Two transformers, together 65 × 162 mm and 65 mm high, or three upright ring chokes, together 70 × 148 mm and 70 mm high, are potted in the same housing, which hangs in an outdoor air duct behind a sealed box. Its open face seals on foam against the box's flat back. From the middle of that face, M4 screws driven from inside the box sit at −36 and 24 mm across, 95 mm above and below. The duct leaves 99 mm across, 207 mm along and 88 mm behind the face; over one corner of the upper housing, from 41 mm across and 45 mm above the middle outward, a plate on the duct's back leaves only 84 mm. Each housing sheds about 35 W, weighs some 4 kg filled, and 100,000 a year are wanted.

One tub for both contents means one die. It is 86 × 175 mm outside and 84 mm deep, with a 3 mm wall. That gives 80 × 169 mm at the mouth and 81 mm of depth, enough to cover the 70 mm chokes with potting. It stays 4 mm clear of the duct's back, and the 5 mm radius round its floor passes the edge of the plate there by 1.9 mm.

The walls are plain. With 1.3° of draft the tub leaves the die easily, and its sides give about 2 × (0.086 + 0.175) × 0.084 = 0.044 m² to the moving air, besides the floor. Corners of 15 mm help the metal flow.

A flange of 96 × 204 mm and 4 mm thick carries the gasket. The four screws sit beyond the tub's ends, where bosses 11.5 mm high give depth for blind threads. Their holes are cored close to size, so that drilling stays in the sound skin of the A380.

The model, in CadQuery:

```python
"""Magnetics case."""

import cadquery as cq


def row(middle, pitch, count):
    return [middle + pitch * (k - (count - 1) / 2) for k in range(count)]


def grid(across, up):
    return [(a, b) for b in up for a in across]


PITCH = {3: 0.5, 4: 0.7, 5: 0.8, 6: 1, 8: 1.25, 10: 1.5}
THREAD_DEPTH = 7.5  # blind threads in aluminium
POT_CUP_R = 5
CAST_WALL = 3
CAST_DRAFT = 1.3
FLANGE_DRAFT = 2
CAST_ROOT_R = 1
CAST_BOSS_D, CAST_BOSS_H, CORE_PIN = 9, 11.5, (3.3, 2.9, 9.4)  # the pin cores as deep as the drill goes, so that it stays in the sound skin
CASE_W = 86
CASE_L, CASE_H, CASE_R, CASE_FLANGE, CASE_FLANGE_T, CASE_FLANGE_R = 175, 84, 15, (-48, 48, -102, 102), 4, 9
CASE_SCREWS = grid((-24, 36), row(0, 190, 2))  # seen from inside the box; CASE_BOSSES has them as seen from the duct
CASE_BOSSES = [(-across, up) for across, up in CASE_SCREWS]


def panel(span, radius):
    left, right, bottom, top = span
    return (
        cq.Workplane("XY", origin=((left + right) / 2, (bottom + top) / 2, 0))
        .placeSketch(cq.Sketch().rect(right - left, top - bottom).vertices().fillet(radius))
    )


def discs(spots, d):
    return cq.Workplane("XY").pushPoints(spots).circle(d / 2)


def blind_threads(body, spots, d):
    thread = discs(spots, d).extrude(THREAD_DEPTH)
    drill = discs(spots, d - PITCH[d]).extrude(THREAD_DEPTH + 1.5 * PITCH[d])
    return body.cut(thread).cut(drill)


def cast_bosses(spots):
    return (
        discs(spots, CAST_BOSS_D)
        .extrude(CAST_BOSS_H, taper=FLANGE_DRAFT)
        .faces(">Z").edges().fillet(CAST_ROOT_R)
    )


def cored_leads(spots):
    mouth, tip, depth = CORE_PIN
    pin = cq.Solid.makeCone(mouth / 2, tip / 2, depth)
    return cq.Workplane("XY").pushPoints(spots).eachpoint(lambda loc: pin.moved(loc))


def case_tub(inset):
    across, along = CASE_W / 2 - inset, CASE_L / 2 - inset
    return (
        panel((-across, across, -along, along), CASE_R - inset)
        .extrude(CASE_H - inset, taper=CAST_DRAFT)
        .faces(">Z").edges().fillet(POT_CUP_R - inset)
    )


def case_casting():
    left, right, bottom, top = CASE_FLANGE
    # the roots of the tub and the bosses, inside the rim of the flange
    roots = cq.selectors.BoxSelector(
        (left + 1.5, bottom + 1.5, CASE_FLANGE_T - 0.1),
        (right - 1.5, top - 1.5, CASE_FLANGE_T + 0.1),
        boundingbox=True,
    )
    return (
        panel(CASE_FLANGE, CASE_FLANGE_R)
        .extrude(CASE_FLANGE_T, taper=FLANGE_DRAFT)
        .union(case_tub(0))
        .union(cast_bosses(CASE_BOSSES))
        .edges(roots).fillet(CAST_ROOT_R)
        .cut(cored_leads(CASE_BOSSES))
        .cut(case_tub(CAST_WALL))
    )


result = blind_threads(case_casting(), CASE_BOSSES, 4)
```
